Under the side cover of a robot's forearm, a belt drives the shaft that twists the tool, and this pulley takes the belt's pull; one per robot, 400 a year. The shaft's end is 14.01 mm in diameter and 16 mm long from its step, with a 5 × 5 × 14 mm key standing 2 mm proud; from that step a fixed bearing holder with a 28 mm mouth reaches out to 1 mm, and the cover leaves 18.5 mm of depth and 80 mm across. The belt is HTD 5M, 10 mm wide, centred 9 mm from the step, and comes from a 30-tooth pulley that must be slowed 1.47 times; the torque reverses at up to 11.3 N m, and the joint warms by 40 K.

30 × 1.47 gives 44 teeth and a 68.9 mm drum. The torque reverses, so the pulley should not work loose. A 14.00 mm bore is pressed on the 14.01 mm shaft, and the key carries the torque: 11.3 N m / 7 mm = 1.6 kN, or 58 MPa on 14 × 2 mm.

Aluminium would lose 14 mm × 11 × 10⁻⁶ × 40 = 0.006 mm of that 0.010 mm when warm. C45 expands with the shaft and keeps it.

The blank is turned and the grooves are milled. The first 2 mm are an 18 mm hub that enters the bearing holder's mouth, so the first rim's rolled lip clears the holder by 1 mm. The teeth are 11 mm wide for the 10 mm belt. Each rim is a stock 73 mm flange, 1 mm thick, on a 62 mm spigot 1.5 mm long, held by a 0.5 mm lip rolled over it. Both spigots lie below the bottom of the grooves, at 64.6 mm, so the groove cutter passes right through. A solid rim would stop it: a cutter of the grooves' 1.6 mm radius leaves a round end at least 1.6 mm long, and the belt runs only 0.5 mm from the rim. An M4 set screw stops creep along the shaft.

CAD program (build123d, mm):

```python
"""Pulley 44."""

import math
from typing import NamedTuple
from build123d import *

CENTRE = (0, 0)
LEAD_IN = 0.5
PILOT_PLAY = 0.04
PITCH = {3: 0.5, 4: 0.7, 5: 0.8, 6: 1, 8: 1.25, 10: 1.5, 12: 1.75, 16: 2, 20: 1.5, 25: 1.5}
DRILL_POINT = 140


def polar(radius, angle, about=CENTRE):
    return about[0] + radius * math.cos(math.radians(angle)), about[1] + radius * math.sin(math.radians(angle))


SMALL_SHAFT = 14
ROLL_INPUT_D = 62
BELT_PITCH = 5
PITCH_LINE = 0.57
PULLEY_WIDTH = 16
GROOVE_DEPTH, GROOVE_R, GROOVE_TIP_R, GROOVE_FLARE = 2.16, 1.6, 0.48, 6  # the HTD 5M groove
PULLEY_TEETH = (3.5, 14.5)
PULLEY_KEY = (5, 14)


def pulley_radius(teeth):
    return teeth * BELT_PITCH / (2 * math.pi) - PITCH_LINE


def plane(axis, level):
    """The plane square to an axis; its coordinates are the other two, in alphabetical order."""
    return {"X": Plane.YZ.offset(level), "Y": Plane.XZ.offset(-level), "Z": Plane.XY.offset(level)}[axis[-1]]


def point(axis, at, level):
    return plane(axis, level).from_local_coords(at)


def direction(side):
    return Vector(*(float(side[0] + "1") * (side[1] == a) for a in "XYZ"))


def rounded_corners(polygon, inset=0, least=0.0):
    """Start, middle and end of each corner of an anticlockwise polygon of (u, v, radius), moved inward by inset."""
    spots, arcs = [Vector(u, v) for u, v, _ in polygon], []
    for k, spot in enumerate(spots):
        a, b = (spot - spots[k - 1]).normalized(), (spots[(k + 1) % len(spots)] - spot).normalized()
        turn = math.atan2(a.cross(b).Z, a.dot(b))
        hand, inward = math.copysign(1, turn), Vector(-a.Y - b.Y, a.X + b.X).normalized()
        corner = spot + inward * (inset / math.cos(turn / 2))
        radius = max(polygon[k][2] - hand * inset, least) if polygon[k][2] else 0
        back = radius * math.tan(abs(turn) / 2)
        arcs.append((corner - a * back, corner + inward * (hand * radius * (1 / math.cos(turn / 2) - 1)), corner + b * back))
    return arcs


def outline(polygon, inset=0):
    arcs, edges = rounded_corners(polygon, inset, 2 if inset else 0), []
    for k, (start, middle, end) in enumerate(arcs):
        if (start - arcs[k - 1][2]).length > 1e-6:
            edges.append(Edge.make_line(arcs[k - 1][2], start))
        if (end - start).length > 1e-6:
            edges.append(Edge.make_three_point_arc(start, middle, end))
    return Face(Wire(edges))


def prism(axis, polygon, start, end, inset=0, draft=0, edge=0):
    """An outline extruded between two levels; with draft it narrows toward the end, with edge both rims are rounded."""
    first = plane(axis, start) * outline(polygon, inset)
    if draft:
        last = plane(axis, end) * outline(polygon, inset + abs(end - start) * math.tan(math.radians(draft)))
        return Solid.make_loft([first.outer_wire(), last.outer_wire()], ruled=True)
    solid = Solid.extrude(first, direction("+" + axis) * (end - start))
    ends = solid.faces().sort_by({"X": Axis.X, "Y": Axis.Y, "Z": Axis.Z}[axis])
    return solid.fillet(edge, ends[0].edges() + ends[-1].edges()) if edge else solid


def spun(axis, at, profile):
    """A profile of (radius, level) or (radius, level, corner radius), revolved about an axis."""
    frame = Plane(point(axis, at, 0), x_dir=(0, 0, -1) if axis != "Z" else (1, 0, 0), z_dir=direction("+" + axis))
    return Solid.revolve(frame * (Plane.XZ * outline([(*p, 0)[:3] for p in profile])), 360, Axis(frame.origin, frame.z_dir))


def rod(axis, at, d, start, end, bore=0):
    return spun(axis, at, [(bore / 2, start), (d / 2, start), (d / 2, end), (bore / 2, end)])


def block(x0, x1, y0, y1, z0, z1, edge=0):
    solid = Solid.make_box(x1 - x0, y1 - y0, z1 - z0, Plane((x0, y0, z0)))
    return solid.fillet(edge, solid.edges()) if edge else solid


def remove(*solids):
    add(solids, mode=Mode.SUBTRACT)


class Cut(NamedTuple):
    """A feature cut from one side, between two levels along that side's axis. A slanted hole has a place of its own."""
    kind: str
    name: str
    side: str
    at: list
    size: float
    top: float
    floor: float
    place: Location = Location()
    core: float = 0


def tapped(name, side, spots, m, top, floor):
    return Cut("tap", name, side, spots, m, top, floor)


def tap_drill(cut):
    """Diameter and depth of the hole under a thread or a reamer."""
    depth = abs(cut.top - cut.floor)
    return (round(cut.size - 0.1, 1), depth + 1) if cut.kind == "ream" else (round(cut.size - PITCH[cut.size], 1), depth + 2 * PITCH[cut.size])


def point_length(d):
    return d / 2 / math.tan(math.radians(DRILL_POINT / 2))


def machine(cuts):
    """Cuts the features out of the piece that is being built: faces and seats first, then the holes."""
    faces, holes = [], []
    for cut in cuts:
        axis, r, depth = cut.side[1], cut.size / 2, abs(cut.top - cut.floor)
        if cut.kind == "land":
            faces.append(prism(axis, cut.at, cut.floor, cut.top))
            continue
        if cut.kind == "annulus":
            faces.append(rod(axis, cut.at[0], cut.size, *sorted((cut.top, cut.floor)), cut.core))
            continue
        if cut.kind == "seat":
            wall = [(r + LEAD_IN, 0), (r, LEAD_IN), (r, depth), (0, depth)]
        elif cut.kind == "drill":
            wall = [(r, 0), (r, depth), (0, depth + point_length(cut.size))]
        elif cut.kind in ("tap", "ream"):
            core, deep = tap_drill(cut)
            wall = [(r, 0), *([(r, depth), (core / 2, depth), (core / 2, deep)] if cut.kind == "tap" else [(r, deep)]), (0, deep + point_length(core))]
        else:
            wall = [(r, 0), (r, depth), (0, depth)]
        profile = [(radius, cut.top - float(cut.side[0] + "1") * down) for radius, down in [(0, 0), *wall]]
        (holes if cut.kind in ("drill", "tap", "ream") else faces).extend(cut.place * spun(axis, at, profile) for at in cut.at)
    for tools in filter(None, (faces, holes)):
        remove(*tools)


class Turned(NamedTuple):
    """A round piece along Z. Outside and inside are steps of (diameter, from, to); a bore that starts above the lower end is blind."""
    outside: list
    inside: list = []
    chamfer: float = LEAD_IN


def contour(steps, chamfer, hand):
    """(radius, z) along turned steps, every proud corner chamfered; hand is 1 outside and -1 inside."""
    spots = []
    for k, (d, start, end) in enumerate(steps):
        falls = [hand * (d - steps[j][0]) / 2 if 0 <= j < len(steps) else 2 * chamfer for j in (k - 1, k + 1)]
        first, last = [min(chamfer, max(fall, 0) * 0.6) for fall in falls]
        spots += [(d / 2 - hand * first, start), (d / 2, start + first)] if first else [(d / 2, start)]
        spots += [(d / 2, end - last), (d / 2 - hand * last, end)] if last else [(d / 2, end)]
    return spots


def turned(shape):
    outside = contour(shape.outside, shape.chamfer, 1)
    inside = contour(shape.inside, LEAD_IN, -1) or [(0, outside[0][1]), (0, outside[-1][1])]
    if inside[0][1] > outside[0][1]:
        inside[:2] = [(0, outside[0][1]), (0, inside[0][1]), (inside[1][0], inside[0][1])]
    return spun("Z", CENTRE, outside + inside[::-1])


KEY, KEYWAY, SET_SCREW_Z = PULLEY_KEY[0], 2.3, 9  # DIN 6885 key 5 x 5 on a 14 mm shaft
PULLEY_HUB = {SMALL_SHAFT: 18, ROLL_INPUT_D: 70}
PULLEY_FLANGE, ROLLED_LIP = 1, 0.5


def pulley_blank(teeth, bore):
    """Hub, and a toothed drum between the spigots of its two flanges."""
    d = round(2 * pulley_radius(teeth), 2)
    spigot = round(d) - 7 - PILOT_PLAY  # below the grooves, so that their cutter passes right through
    return Turned([(PULLEY_HUB[bore], 0, 2), (spigot, 2, PULLEY_TEETH[0]), (d, *PULLEY_TEETH), (spigot, PULLEY_TEETH[1], PULLEY_WIDTH)], [(bore, 0, PULLEY_WIDTH)], 0.3)


def pulley_groove(teeth):
    """The groove on the x axis as three arcs, each by start, middle and end: tip, root and tip. Straight flanks join them."""
    rim, centre = pulley_radius(teeth), (pulley_radius(teeth) - GROOVE_DEPTH + GROOVE_R, 0)
    flank, beside = Vector(polar(1, GROOVE_FLARE)), Vector(polar(GROOVE_R + GROOVE_TIP_R, 90 + GROOVE_FLARE, centre))
    tip = tuple(beside + flank * (math.sqrt((rim - GROOVE_TIP_R) ** 2 - beside.cross(flank).Z ** 2) - beside.dot(flank)))
    rounding = [polar(GROOVE_TIP_R, angle, tip) for angle in (math.degrees(math.atan2(tip[1], tip[0])), -40, GROOVE_FLARE - 90)]
    return [rounding, [polar(GROOVE_R, angle, centre) for angle in (90 + GROOVE_FLARE, 180, 270 - GROOVE_FLARE)], [(x, -y) for x, y in rounding[::-1]]]


def pulley_cuts(teeth, bore):
    return [tapped("set screw", "-X", [(0, SET_SCREW_Z)], 4, -pulley_radius(teeth), 2 - bore / 2)]


def pulley(teeth, bore):
    with BuildPart() as piece:
        add(turned(pulley_blank(teeth, bore)))
        with BuildLine(mode=Mode.PRIVATE) as groove:
            first, root, last = [ThreePointArc(*arc) for arc in pulley_groove(teeth)]
            Line(first @ 1, root @ 0)
            Line(root @ 1, last @ 0)
            Polyline(last @ 1, last @ 1 + (1, 0), first @ 0 + (1, 0), first @ 0)
        with BuildSketch():
            with PolarLocations(0, teeth):
                add(Face(groove.wire()))
        extrude(amount=PULLEY_WIDTH, mode=Mode.SUBTRACT)
        remove(block(0, bore / 2 + KEYWAY, -KEY / 2, KEY / 2, 0, PULLEY_WIDTH))
        machine(pulley_cuts(teeth, bore))
    return piece.part


teeth = 44

spigot, face, _ = pulley_blank(teeth, SMALL_SHAFT).outside[1]
r, first, second = spigot / 2, PULLEY_TEETH[0] - PULLEY_FLANGE, PULLEY_TEETH[1] + PULLEY_FLANGE  # the outer sides of the two flanges
with BuildPart() as piece:
    add(pulley(teeth, SMALL_SHAFT))
    # a groove that is rolled into each spigot's face spreads a lip over its flange
    add(rod("Z", CENTRE, 2 * (r + ROLLED_LIP), face, first, 2 * (r - ROLLED_LIP)))
    add(rod("Z", CENTRE, 2 * (r + ROLLED_LIP), second, PULLEY_WIDTH, 2 * (r - ROLLED_LIP)))
    remove(spun("Z", CENTRE, [(r - 0.4, face), (r - 1, first), (r - 1.6, face)]))
    remove(spun("Z", CENTRE, [(r - 1.6, PULLEY_WIDTH), (r - 1, second), (r - 0.4, PULLEY_WIDTH)]))

result = piece.part
```
